Design the tub that joins both axles, battery, electronics and body of a 600 g toy crawler. 200,000 a year, dry use. Datum: car centre on the floor; y rearward, z up; mm.

- Lower links: 6 mm balls at (±20.7, -40, 63) and (±20.7, 30, 63), closed from below by strips screwed at (±26.6, -39), (±14.8, -41.2), (±26.6, 28.8), (±14.8, 31). Their 2 mm pegs enter the floor at (±12, -38.2) and (±10.3, 31).
- Upper links: eyes 8 wide on 2 x 14 cross pins at y -48.5 and 39, z 71. A 20 N side knock acts 43 mm from the pin.
- Pack 58.3 x 52 x 14.8, centred at y -8, top at z 74.2, entering from below; floor opening y -34.5 to 24. The hatch under it is 63.8 wide and fills the gap between the strips, y -36 to 25.5; its latch rises through the floor at x 2.5 to 9.5, y -42.1 to -36.4. Hatch nut M2 at (-6, -39.4).
- Battery plug 20 x 5.2 x 10.2, behind the pack at (8, 21), z 69. One half must pass up through the ceiling at (-19.5, 21); its lead is clipped above at (12, 22.5).
- Switch 12.7 x 6.7 x 6.4 at (0.3, 29.8).
- Board 50 x 36, underside z 79.2, screws (±21.5, -5).
- Deck closes at z 84, screws (±26.6, -39), (±33, 29.8).
- Cage screws from the sides at y -28 and 16, z 80.5.
- Motor leads leave at both ends, x 0.

Everything meets here, so one ABS moulding holds all the positions and saves brackets. It is an open box from z 63 to 84, with 1.5 mm walls and 1 degree of draft, parted at its rim. Two side rails reach down to z 58.5 and flank the hatch. A raised ceiling separates the battery bay below from the board above, and ribs with ramped ends centre the pack.

The floor lies at the height of the lower balls. The tub therefore forms the upper half of each 6.2 mm socket and the strip the lower half, and the sockets need no slides.

The upper links swing between cheeks about 2.8 mm thick on the end walls, which grip the cross pins. A 20 N knock at 43 mm makes 860 N mm. Over 11 mm between the cheeks that is 78 N each, or 14 MPa in the pin holes. The thin end wall behind them needs a test.

The switch drops into a well from above, and the nut sits in a hexagonal pocket that the front strip closes. Notches in both end rims pass the motor leads.

The model, in FreeCAD:

```python
"""Chassis tub."""

import FreeCAD as App
import Part
from FreeCAD import Vector
from math import acos, atan2, cos, degrees, hypot, pi, radians, sin, tan

WALL, DRAFT = 1.5, 1
FIT = 0.2
PEG = 2
SNUG = 0.03
PILOT = 1.75
CLEAR = 2.4
BOSS = 4.8
PILOT_SMALL = 1.6
PIN = 2  # knurled link pins
WHEELBASE = 198
LINK_BALL = 6
SOCKET_D = 8.8
RELIEF = 1.9
CHASSIS_BALL = {1: (20.7, -40, 63), -1: (20.7, 30, 63)}
AXLE_BALL = {1: (29, 27.6, 6.5), -1: (27.5, -32.4, 6.5)}
TOP_PIVOT = {1: (0, -48.5, 71), -1: (0, 39, 71)}
TOP_EYE = 8
CHEEK = 2.8
LINK_PIN = 14
TUB_HALF, END_HALF, TUB_Y, BAY_Y = 34.2, 30.5, (-45, 35), (-36, 25.5)
BELLY_Z = 58.5
FLOOR_Z = 63
CEILING_Z = 74.2
RIM_Z = 84
STRIP_SCREWS = {1: [(26.6, -39), (14.8, -41.2)], -1: [(26.6, 28.8), (14.8, 31)]}
STRIP_PEGS = {1: (12, -38.2), -1: (10.3, 31)}
HATCH_HALF = 31.9
HATCH_SCREW = (-6, -39.4)
LATCH_X = (2.5, 9.5)
NUT = (4, 1.6)
LATCH_Y = BAY_Y[0] - 5.3
BARB = 0.8
SWITCH_AT = (0.3, 29.8)
SWITCH_BODY = (12.7, 6.7, 6.4)
PACK_Y = -8.05
PACK_ROOM = (59, 52.5)
PACK_RIB_X = 26.5
PLUG_SIZE = (20, 5.2, 10.2)
LEAD_HOLE = (-19.5, 21.05)
PLUG_AT, LEAD_CLIP = (8, LEAD_HOLE[1]), (12, 22.5)  # behind the pack, where the hatch needs room to slide
BOARD_AT = (0, -5, 79.2)
BOARD_HOLE_X = 21.5
DECK_SCREWS = [(sx * STRIP_SCREWS[1][0][0], STRIP_SCREWS[1][0][1]) for sx in (-1, 1)]  # over the outer strip screws
DECK_EAR = (33, 29.8)  # the rear two go up through ears of the tub
NOTCH_HALF, LEAD_Z, LEAD_GRIP = 3, 81.8, 1  # the motor leads are pinched at the tub and at the axles
CAGE_SCREWS = [(-28, 80.5), (16, 80.5)]
CAGE_PILOT_X = 29
SIDES = (1, -1)


def outline(points, r=0):
    """A closed wire through the points, with its corners rounded to r."""
    points = [Vector(x, y, 0) for x, y in points]
    if not r:
        return Part.makePolygon(points + points[:1])
    corners = []
    for i, corner in enumerate(points):
        u = (points[i - 1] - corner).normalize()
        v = (points[(i + 1) % len(points)] - corner).normalize()
        half = u.getAngle(v) / 2
        middle = (u + v).normalize() * (r / sin(half) - r)
        corners.append((corner + u * (r / tan(half)), corner + middle, corner + v * (r / tan(half))))
    edges = []
    for corner, following in zip(corners, corners[1:] + corners[:1]):
        edges.append(Part.Arc(*corner).toShape())
        edges.append(Part.LineSegment(corner[2], following[0]).toShape())
    return Part.Wire(edges)


def rect(x0, x1, y0, y1, r=0):
    return outline([(x0, y0), (x1, y0), (x1, y1), (x0, y1)], r)


def chain(a, b, inset=0):
    """The outline of two circles (x, y, d), joined by tangents."""
    (x0, y0, d0), (x1, y1, d1) = a, b
    along, off = atan2(y1 - y0, x1 - x0), acos((d0 - d1) / 2 / hypot(x1 - x0, y1 - y0))

    def at(x, y, d, angle):
        r = d / 2 - inset
        return Vector(x + r * cos(along + angle), y + r * sin(along + angle), 0)

    return Part.Wire([
        Part.LineSegment(at(*a, -off), at(*b, -off)).toShape(),
        Part.Arc(at(*b, -off), at(*b, 0), at(*b, off)).toShape(),
        Part.LineSegment(at(*b, off), at(*a, off)).toShape(),
        Part.Arc(at(*a, off), at(*a, pi), at(*a, -off)).toShape(),
    ])


def turned_about(centre, point, angle):
    c, s = cos(radians(angle)), sin(radians(angle))
    return centre[0] + point[0] * c - point[1] * s, centre[1] + point[0] * s + point[1] * c


def both_sides(points):
    return [(sx * p[0], *p[1:]) for sx in SIDES for p in points]


def prism(wire, z0, z1):
    face = Part.Face(wire).translated(Vector(0, 0, min(z0, z1)))
    return face.extrude(Vector(0, 0, abs(z1 - z0)))


def loft(wire0, wire1, z0, z1):
    return Part.makeLoft([wire0.translated(Vector(0, 0, z0)), wire1.translated(Vector(0, 0, z1))], True, True)


def narrowing(z0, z1, draft):
    return abs(z1 - z0) * tan(radians(draft))


def block(x0, x1, y0, y1, z0, z1, draft=0, r=0):
    """A block from z0 to z1. It narrows on the way by the draft, or widens if that is negative."""
    (x0, x1), (y0, y1) = sorted((x0, x1)), sorted((y0, y1))
    if not draft:
        return prism(rect(x0, x1, y0, y1, r), z0, z1)
    n = narrowing(z0, z1, draft)
    return loft(rect(x0, x1, y0, y1, r), rect(x0 + n, x1 - n, y0 + n, y1 - n, r - n if r else 0), z0, z1)


def web(a, b, z0, z1, draft=DRAFT):
    return loft(chain(a, b), chain(a, b, narrowing(z0, z1, draft)), z0, z1)


def posts(points, d, z0, z1, draft=0):
    low, high = d / 2, d / 2 - narrowing(z0, z1, draft)
    if z1 < z0:
        low, high = high, low
    base, height = min(z0, z1), abs(z1 - z0)
    if not draft:
        return [Part.makeCylinder(d / 2, height, Vector(x, y, base)) for x, y in points]
    return [Part.makeCone(low, high, height, Vector(x, y, base)) for x, y in points]


def pilots(points, z0, z1, d=PILOT):
    """Holes for tapping screws, tapered for their core pins."""
    return posts(points, d + 0.05, z0, z1, 0.6)


def ball(point, d):
    return Part.makeSphere(d / 2).rotated(Vector(0, 0, 0), Vector(0, 0, 1), 200).translated(Vector(*point))


def cut_all(shape, tools):
    for tool in tools:
        shape = shape.cut(tool)
    return shape.removeSplitter()


def chassis_ball(way, sx):
    return (sx * CHASSIS_BALL[way][0], *CHASSIS_BALL[way][1:])


def link_heading(way, sx):
    x, y, _ = chassis_ball(way, sx)
    axle_x, axle_y = sx * AXLE_BALL[way][0], AXLE_BALL[way][1] - way * WHEELBASE / 2
    return degrees(atan2(y - axle_y, x - axle_x))


def neck_way(at, heading, reach=8):
    """The flared slot in which a link's neck swings."""
    return outline([turned_about(at, p, heading) for p in ((1, -1.85), (reach, -1.85 - reach / 9), (reach, 1.85 + reach / 9), (1, 1.85))])


def tub_plan(inset):
    (front, rear), (bay_front, bay_rear) = TUB_Y, BAY_Y
    half = [(END_HALF - 2.5 - inset / 2, front + inset), (END_HALF - inset, front + 2.5 + inset / 2), (END_HALF - inset, bay_front - 0.6 + inset), (TUB_HALF - inset, bay_front - 0.6 + inset),
            (TUB_HALF - inset, bay_rear + 0.6 - inset), (END_HALF - inset, bay_rear + 0.6 - inset), (END_HALF - inset, rear - 2.5 - inset / 2), (END_HALF - 2.5 - inset / 2, rear - inset)]
    return outline(half + [(-x, y) for x, y in half[::-1]], 0.8)


def tub_body(inset, floor):
    return loft(tub_plan(inset), tub_plan(inset + narrowing(RIM_Z, floor, DRAFT)), RIM_Z, floor)


def switch_pocket(grow):
    """Open at the top: the switch drops onto the rear strip with its lead, and the deck holds it down."""
    (x, y), (long, wide, high) = SWITCH_AT, SWITCH_BODY
    return block(x - long / 2 - 0.1 - grow, x + long / 2 + 0.1 + grow, y - wide / 2 - 0.1 - grow, y + wide / 2 + 0.05 + grow,
                 FLOOR_Z, FLOOR_Z + high, DRAFT if grow else -DRAFT)


def deck_ear(sx):
    x, y = DECK_EAR
    return chain((sx * x, y, 5.4), (sx * (x - 2.4), y - 2.6, 5.4))


def pack_ribs():
    """They centre the pack, and their ends are ramps that lead it in."""
    side, rear = PACK_ROOM[0] / 2, PACK_Y + PACK_ROOM[1] / 2
    ribs = []
    for sx in SIDES:
        ramp = Part.Face(Part.makePolygon([Vector(sx * side, -20, FLOOR_Z), Vector(sx * (side + 1.8), -20, FLOOR_Z),
                                           Vector(sx * side, -20, FLOOR_Z + 3), Vector(sx * side, -20, FLOOR_Z)])).extrude(Vector(0, 40, 0))
        for y in (-18, 14):
            ribs.append(block(sx * side, sx * (HATCH_HALF + 0.6), y - 0.6, y + 0.6, CEILING_Z + 0.2, FLOOR_Z, 0.5).cut(ramp))
        ramp = Part.Face(Part.makePolygon([Vector(-side, rear, FLOOR_Z), Vector(-side, rear + 1.8, FLOOR_Z),
                                           Vector(-side, rear, FLOOR_Z + 3), Vector(-side, rear, FLOOR_Z)])).extrude(Vector(2 * side, 0, 0))
        ribs.append(block(sx * PACK_RIB_X - 0.6, sx * PACK_RIB_X + 0.6, rear, BAY_Y[1] - 1, CEILING_Z + 0.2, FLOOR_Z, 0.5).cut(ramp))
    return ribs


def wire_notches():
    return [block(-NOTCH_HALF, NOTCH_HALF, y - 3, y + 3, RIM_Z, LEAD_Z - LEAD_GRIP / 2, 3) for y in TUB_Y]


def tub_room():
    """The tub's upper hollow, round the battery bay, sockets and bosses."""
    floor = FLOOR_Z + WALL
    solids = [block(-TUB_HALF, TUB_HALF, BAY_Y[0] - 0.2, BAY_Y[1] + 0.2, floor, CEILING_Z + WALL, DRAFT)]
    solids.append(switch_pocket(1.3))
    solids += [ball(chassis_ball(way, sx), SOCKET_D + 0.2) for way in SIDES for sx in SIDES]
    solids += posts(both_sides([STRIP_SCREWS[way][1] for way in SIDES]), BOSS + 0.2, floor, FLOOR_Z + 7.3, DRAFT)
    for x, y in both_sides(STRIP_SCREWS[-1][:1]):
        solids.append(web((x, y, BOSS + 0.6), (x * 1.25, y, 1.8), floor, FLOOR_Z + 7.3))
    solids.append(block(HATCH_SCREW[0] - 3.4, HATCH_SCREW[0] + 3.4, TUB_Y[0], BAY_Y[0] + 0.5, floor, FLOOR_Z + 3.8, DRAFT))  # over the nut
    for s in SIDES:
        solids.append(block(LEAD_CLIP[0] - 2, LEAD_CLIP[0] + 2, LEAD_CLIP[1] + s * 0.5, LEAD_CLIP[1] + s * 1.9, CEILING_Z, CEILING_Z + WALL + 3.6, DRAFT))  # grips the battery lead
    solids += posts(both_sides([(BOARD_HOLE_X, BOARD_AT[1])]), 4.6, CEILING_Z, BOARD_AT[2], DRAFT)
    solids += posts(both_sides([(BOARD_HOLE_X + 1.5, BOARD_AT[1] + s * 15.5) for s in SIDES]), 2.4, CEILING_Z, BOARD_AT[2], DRAFT)
    for x, y in DECK_SCREWS:
        solids.append(web((x, y, BOSS + 0.6), (x * 1.25, y, 1.8), floor, RIM_Z))
    for y, z in CAGE_SCREWS:
        for sx in SIDES:
            solids.append(block(sx * 28, sx * 35, y - 2.2, y + 2.2, CEILING_Z, z + 2.2, DRAFT))
    return cut_all(tub_body(WALL, floor), solids)


tub = tub_body(0, FLOOR_Z)
for sx in SIDES:
    tub = tub.fuse(prism(deck_ear(sx), RIM_Z, RIM_Z - WALL))
    rail = TUB_HALF - (RIM_Z - FLOOR_Z) * tan(radians(DRAFT))
    tub = tub.fuse(block(sx * (HATCH_HALF + 0.15), sx * rail, BAY_Y[0] + 0.7, BAY_Y[1] - 0.7, FLOOR_Z, BELLY_Z, DRAFT))
    for way in SIDES:
        _, y, z = TOP_PIVOT[way]
        x0, x1, wall = TOP_EYE / 2, TOP_EYE / 2 + CHEEK + 0.2, TUB_Y[way < 0] + way
        tub = tub.fuse(block(sx * x0, sx * x1, wall, y - way * 3.3, RIM_Z, z - 3, 0.5, 0.8))
tub = tub.removeSplitter()
tub = cut_all(tub, [
    tub_room(),
    block(-HATCH_HALF - 0.2, HATCH_HALF + 0.2, BAY_Y[0] + WALL, BAY_Y[1] - WALL, FLOOR_Z, CEILING_Z, DRAFT),
])
for rib in pack_ribs():
    tub = tub.fuse(rib)
for sx in SIDES:
    x0, x1 = [PLUG_AT[0] + sx * (PLUG_SIZE[0] / 2 + k) for k in (0.15, 1.15)]
    tub = tub.fuse(block(x0, x1, PLUG_AT[1] - 2, BAY_Y[1] - 1, CEILING_Z + 0.2, CEILING_Z - 1.5))  # plug ribs
tub = tub.removeSplitter()

pockets = [switch_pocket(0)] + wire_notches()
pockets.append(block(LATCH_X[0] - 0.3, LATCH_X[1] + 0.3, LATCH_Y - BARB - 0.5, BAY_Y[0] - 0.2, FLOOR_Z, FLOOR_Z + WALL))
for way in SIDES:
    for sx in SIDES:
        pockets.append(ball(chassis_ball(way, sx), LINK_BALL + FIT))
        pockets.append(prism(neck_way(chassis_ball(way, sx), link_heading(way, sx) + 180), FLOOR_Z, FLOOR_Z + RELIEF))
    _, y, z = TOP_PIVOT[way]
    bore = (PIN - SNUG) / 2
    pockets.append(Part.makeCylinder(bore, 2 * LINK_PIN, Vector(-LINK_PIN, y, z), Vector(1, 0, 0)))
    pockets.append(Part.makeCone(bore + 0.5, bore - 0.1, 0.6, Vector(LINK_PIN / 2, y, z), Vector(-1, 0, 0)))
    pockets += posts(both_sides([STRIP_PEGS[way]]), PEG + 0.1, FLOOR_Z, FLOOR_Z + WALL)
pockets += pilots(both_sides(STRIP_SCREWS[1] + STRIP_SCREWS[-1]), FLOOR_Z, FLOOR_Z + 6.1)
nut_r = (NUT[0] + 0.1) / 2 / cos(pi / 6)
hexagon = outline([turned_about(HATCH_SCREW, (nut_r, 0), 60 * i) for i in range(6)])
pockets.append(prism(hexagon, FLOOR_Z, FLOOR_Z + NUT[1] + 0.1))
pockets += posts([HATCH_SCREW], CLEAR, FLOOR_Z, FLOOR_Z + 2.7)
pockets += posts(both_sides([DECK_EAR]), CLEAR, RIM_Z - WALL, RIM_Z)
pockets += pilots(both_sides([(BOARD_HOLE_X, BOARD_AT[1])]), BOARD_AT[2], CEILING_Z, PILOT_SMALL)
pockets += pilots(DECK_SCREWS, RIM_Z, RIM_Z - 10)
x, y = LEAD_HOLE
pockets.append(block(x - PLUG_SIZE[2] / 2 - 0.4, x + PLUG_SIZE[2] / 2 + 0.4, y - PLUG_SIZE[1] / 2 - 0.4, y + PLUG_SIZE[1] / 2 + 0.1,
                     CEILING_Z, CEILING_Z + WALL, r=0.4))
for sx in SIDES:
    for y, z in CAGE_SCREWS:
        pockets.append(Part.makeCylinder(PILOT / 2, 35 - CAGE_PILOT_X, Vector(sx * CAGE_PILOT_X, y, z), Vector(sx, 0, 0)))

result = cut_all(tub, pockets)
Part.show(result)
```
